An access opening in the flat front sheet of a small satellite needs a removable cover.
- The opening is 190 × 28 mm with 6 mm corners. Its middle is the datum.
- Two M4 nuts are fixed in the sheet on the long centreline, 108 mm to either side.
- A neighbouring skin's edge runs 22 mm from the centreline on one side. A screw head begins 120 mm from the middle at one end.
- The satellite spins at up to 75 rpm, with the opening 0.35 m from the axis.
- Vacuum, −30 to 80 °C.
- Two a year.

Nothing presses on this cover. At 27 g, the spin pulls it sideways with 0.027 × 62 × 0.35 = 0.6 N, so two screws and the thinnest sheet that stays flat in handling will do. I choose 1 mm 5052-H32, cut by laser.

It measures 236 × 42 mm. That laps the opening by 7 mm along the sides and 23 mm at the ends, where the screws need the land. It stays 1 mm short of the neighbouring skin and 2 mm short of the screw head. The 4.5 mm holes stand 10 mm from the ends and leave the M4 screws some play. The corners have a 3 mm radius, so that they don't catch a glove.

The part in CadQuery (millimetres):

```python
"""Hatch."""

import cadquery as cq

SKIN_T = 1
HATCH_SIZE = (236, 42)
HATCH_PITCH = 216
CLEAR = {3: 3.4, 4: 4.5, 5: 5.5, 6: 6.6}


result = (
    cq.Workplane("XY")
    .rect(*HATCH_SIZE)
    .extrude(SKIN_T)
    .edges("|Z")
    .fillet(3)
    .faces(">Z")
    .workplane(origin=(0, 0, SKIN_T))
    .pushPoints([(-HATCH_PITCH / 2, 0), (HATCH_PITCH / 2, 0)])
    .hole(CLEAR[4])
)
```
